The body of a router spindle motor carries every other piece and sheds the heat. In mm: x runs back from its front face; y across and z up from the shaft axis.
- Plate below, its top at z -35.5: two rows of four M6, 89.5 apart, pitch 34 from x 29.5; screw heads 10 across.
- Stator core 60.1 h5 at x 23 to 103, tight up to 110 °C. Taped coil heads 55.6 across.
- Front: spigot 57.99 x 3; M4 at y ±32, z ±13.3; lugs cover |z| 8.3 to 18.3.
- Rear face, x 145: spigot 60.39 x 3; M3 at y ±15.3, z ±29.8, under ears reaching |y| 19; cowl M3 at y ±31.2, z ±14.
- Top: connector M3 at x 115.3, y ±15; 7 mm lead hole at x 122; earth M3 at x 107.5, y 6.5; rating plate on 1.5 mm rivets at x 24.5 and 57.5, y ±32.5.
- Fan air passes from rear to front, sealed from the coils.
- At most 115 wide; 5,000 a year.

Air must run the whole length apart from the coils, so the ducts belong in the wall. That makes a constant section: 6063-T6, extruded, sawn a little long, then faced to 145 mm at both ends and bored in one set-up, because the end faces square up the bearing housings.

The bolt heads leave 79.5 mm between them; the body takes 76. Four corner ducts and two side ducts lie where neither the front lugs nor the rear ears cover them, and the screws enter the solid ribs between. The wall between duct and stator seat is 2.3 mm.

The core's seat is 60 H6, so the fit is 0.068 to 0.10 mm tight. Aluminium outgrows steel by 0.0007 mm per kelvin at this size, which keeps it tight to about 118 °C. If the body takes all the stretch, its mean hoop stress is 0.1 / 60 x 70,000 = 117 MPa.

The front bore is 58 mm, so its step stops the core. Behind the core the bore opens to 60.4 mm, and the core slides in freely up to its seat.

CAD program (FreeCAD, mm):

```python
"""Housing."""

import FreeCAD as App
import Part
from FreeCAD import Vector

FOOT_W = 100.75
BODY_L, BODY_W, BODY_H, BODY_EDGE, FOOT_H = 145, 76, 71, 2, 10.5
AXIS_Z = BODY_H / 2
STATOR_D = 60
FRONT_BORE = 58
REAR_BORE = 60.4
DUCT_R, DUCT_FROM, DUCT_Y, DUCT_Z, SIDE_DUCT_H = 32.3, 19.3, 35.7, 32.5, 14
BOLT_D, BOLTS = 7, [(29.5 + 34 * i, y) for y in (-44.75, 44.75) for i in range(4)]  # for M6
RIVET_D, RIVETS = 1.5, [(x, y) for x in (24.5, 57.5) for y in (-32.5, 32.5)]  # for a rating plate
LEAD_HOLE_D = 7
LEAD_HOLE = (122, 0)
EARTH = (107.5, 6.5)
M3_CORE = 2.5
M4_CORE = 3.3
TAP_ROOM = 1.5
FRONT_TAP, REAR_TAP, TOP_TAP = 9.5, 8, 5.5  # thread depths


def four(y, z):
    return [(y, z), (-y, z), (-y, -z), (y, -z)]


LUG_Z = 13.3
FRONT_SCREWS = four(32, LUG_Z)
SEAT_SCREWS, COWL_SCREWS = four(15.3, 29.8), four(31.2, 14)
BREAK = 0.5
CORE_X = 23
CORE_L = 80
BASE_X = 115.3
BASE_SCREWS = [(0, -15), (0, 15)]


def section(points):
    return Part.Face(Part.makePolygon(points + points[:1]))


def round_long_edges(shape, radius):
    return shape.makeFillet(radius, [e for e in shape.Edges if e.BoundBox.XLength > BODY_L / 2])


def housing_body():
    half = [
        (FOOT_W / 2, -AXIS_Z),
        (FOOT_W / 2, FOOT_H - AXIS_Z),
        (BODY_W / 2, FOOT_H - AXIS_Z),
        (BODY_W / 2, AXIS_Z - BODY_EDGE),
        (BODY_W / 2 - BODY_EDGE, AXIS_Z),
    ]
    outline = half + [(-y, z) for y, z in reversed(half)]
    body = section([Vector(0, y, z) for y, z in outline]).extrude(Vector(BODY_L, 0, 0))
    return round_long_edges(body, 1)


def housing_ducts():
    width, height = DUCT_Y - DUCT_FROM, DUCT_Z - DUCT_FROM
    inner = Part.makeCylinder(DUCT_R, BODY_L, Vector(0, 0, 0), Vector(1, 0, 0))
    ducts = []
    for y in (-DUCT_Y, DUCT_FROM):
        for z, h in (-DUCT_Z, height), (-SIDE_DUCT_H / 2, SIDE_DUCT_H), (DUCT_FROM, height):
            duct = Part.makeBox(BODY_L, width, h, Vector(0, y, z)).cut(inner)
            ducts.append(round_long_edges(duct, 1.5))
    return ducts


def housing_bore():
    front, stator, rear = FRONT_BORE / 2, STATOR_D / 2, REAR_BORE / 2
    points = [
        (0, 0),
        (0, front + BREAK),
        (BREAK, front),
        (CORE_X, front),
        (CORE_X, stator),
        (CORE_X + CORE_L, stator),
        (CORE_X + CORE_L, rear),
        (BODY_L - BREAK, rear),
        (BODY_L, rear + BREAK),
        (BODY_L, 0),
    ]
    return section([Vector(x, r, 0) for x, r in points]).revolve(Vector(0, 0, 0), Vector(1, 0, 0), 360)


def hole(d, depth, start, direction):
    return Part.makeCylinder(d / 2, depth, start, direction)


def tapped(d, core, depth, start, direction):
    return [hole(d, depth, start, direction), hole(core, depth + TAP_ROOM, start, direction)]


BACKWARD, FORWARD, DOWN = Vector(1, 0, 0), Vector(-1, 0, 0), Vector(0, 0, -1)

holes = []
for y, z in FRONT_SCREWS:
    holes += tapped(4, M4_CORE, FRONT_TAP, Vector(0, y, z), BACKWARD)
for y, z in SEAT_SCREWS + COWL_SCREWS:
    holes += tapped(3, M3_CORE, REAR_TAP, Vector(BODY_L, y, z), FORWARD)
for x, y in BOLTS:
    holes.append(hole(BOLT_D, FOOT_H, Vector(x, y, FOOT_H - AXIS_Z), DOWN))
for x, y in BASE_SCREWS:
    holes += tapped(3, M3_CORE, TOP_TAP, Vector(BASE_X + x, y, AXIS_Z), DOWN)
for d, places in (RIVET_D, RIVETS), (LEAD_HOLE_D, [LEAD_HOLE]), (3, [EARTH]):
    for x, y in places:
        holes.append(hole(d, 8, Vector(x, y, AXIS_Z), DOWN))

housing = housing_body().cut(housing_ducts()).cut(housing_bore()).cut(holes)

result = housing
Part.show(result)
```
